- Last gear before the reducer that rolls a robot's forearm. 1,500 a year.
- Torque 21 N m, peaks of 61 N m; up to 1,290 rpm, in semi-fluid grease.
- Datum: rear face of a 60 × 95 mm ball bearing's inner ring, which the gear must clamp; z runs rearward.
- Reducer's input sleeve: 50 mm outside, with an 8 mm key.
- Mating idler: module 2.5, 46 teeth, 20° pressure angle, centres 127.5 mm apart, teeth from z 23 to 43.
- A second shaft passes through the middle. Its bearing, 62 mm across and 14 mm wide, is carried by this gear at z 45 to 59. As the arm warms, it must be free to creep up to 1.5 mm toward the datum.

Centres of 127.5 mm at module 2.5 need 102 teeth in all, so this gear has 56. The peak tooth force is 61 / 0.070 = 870 N. On a face 20 mm wide that bends the roots by only about 41 MPa, so wear decides the steel, not strength.

I use tempered 42CrMo4, finish-hob it, and induction-harden the teeth alone. The body isn't quenched after machining, so it keeps its shape and the flanks need no grinding.

The front hub, 70 mm across, clamps the bearing's inner ring. Its bore is ground to 49.96 mm and pressed on the sleeve; the key carries the torque.

The rear hub is 80 mm across, and its recess forms the second bearing's housing. At 62.02 mm it lets the outer ring slide. It is 15.5 mm deep for a 14 mm bearing, which gives the 1.5 mm of travel.

The part in CadQuery (millimetres):

```python
"""Roll gear."""

import math
import cadquery as cq

PRESS = 0.04
FLOAT, ROOM = 0.02, 1.5  # a floating ring's clearance in its housing, and its way along it
EDGE = 0.5

KEY_8 = (8, 3.3, 4)
PRESSURE_ANGLE, BACKLASH = 20, 0.06

module, teeth, low, high = 2.5, 56, 23, 43
height = 59
tip = module * (teeth + 2)
bore, seat = 50 - PRESS, 62 + FLOAT


def polar(r, degrees):
    return r * math.cos(math.radians(degrees)), r * math.sin(math.radians(degrees))


def half_tooth(module, teeth, r):
    """Half a tooth's angle at radius r, in degrees."""
    angle = math.radians(PRESSURE_ANGLE)
    roll = math.acos(min(module * teeth / 2 * math.cos(angle) / r, 1))
    return math.degrees((math.pi / 2 - BACKLASH / module) / teeth + math.tan(angle) - angle - math.tan(roll) + roll)


def tooth_gaps(module, teeth):
    """What the hob takes away: the gaps between the involute teeth, the first tooth on +x."""
    root, top = module * (teeth / 2 - 1.25), tip / 2 + 0.3
    radii = [root + (top - root) * k / 6 for k in range(7)]
    down = [polar(r, half_tooth(module, teeth, r)) for r in radii[::-1]]
    up = [polar(r, 360 / teeth - half_tooth(module, teeth, r)) for r in radii]
    gap = (
        cq.Workplane("XY", origin=(0, 0, low))
        .spline(down)
        .lineTo(*up[0])
        .spline(up[1:], includeCurrent=True)
        .close()
        .extrude(high - low)
        .val()
    )
    return cq.Workplane("XY").polarArray(0, 0, 360, teeth).eachpoint(lambda loc: gap.moved(loc))


# corners (radius, z) of the turned blank: up the outside, down the inside
blank = [
    (70 / 2 - EDGE, 0),
    (70 / 2, EDGE),
    (70 / 2, low),
    (tip / 2 - EDGE, low),
    (tip / 2, low + EDGE),
    (tip / 2, high - EDGE),
    (tip / 2 - EDGE, high),
    (80 / 2, high),
    (80 / 2, height - EDGE),
    (80 / 2 - EDGE, height),
    (seat / 2 + EDGE, height),
    (seat / 2, height - EDGE),
    (seat / 2, 45 - ROOM),
    (bore / 2, 45 - ROOM),
    (bore / 2, EDGE),
    (bore / 2 + EDGE, 0),
]

gear = cq.Workplane("XZ").polyline(blank).close().revolve(360, (0, 0, 0), (0, 1, 0))
gear = gear.cut(tooth_gaps(module, teeth))

key_width, key_depth = KEY_8[:2]
keyway = cq.Workplane("XY", origin=(0, 0, -1)).box(
    bore / 2 + key_depth, key_width, 201, centered=(False, True, False)
)

result = gear.cut(keyway)
```
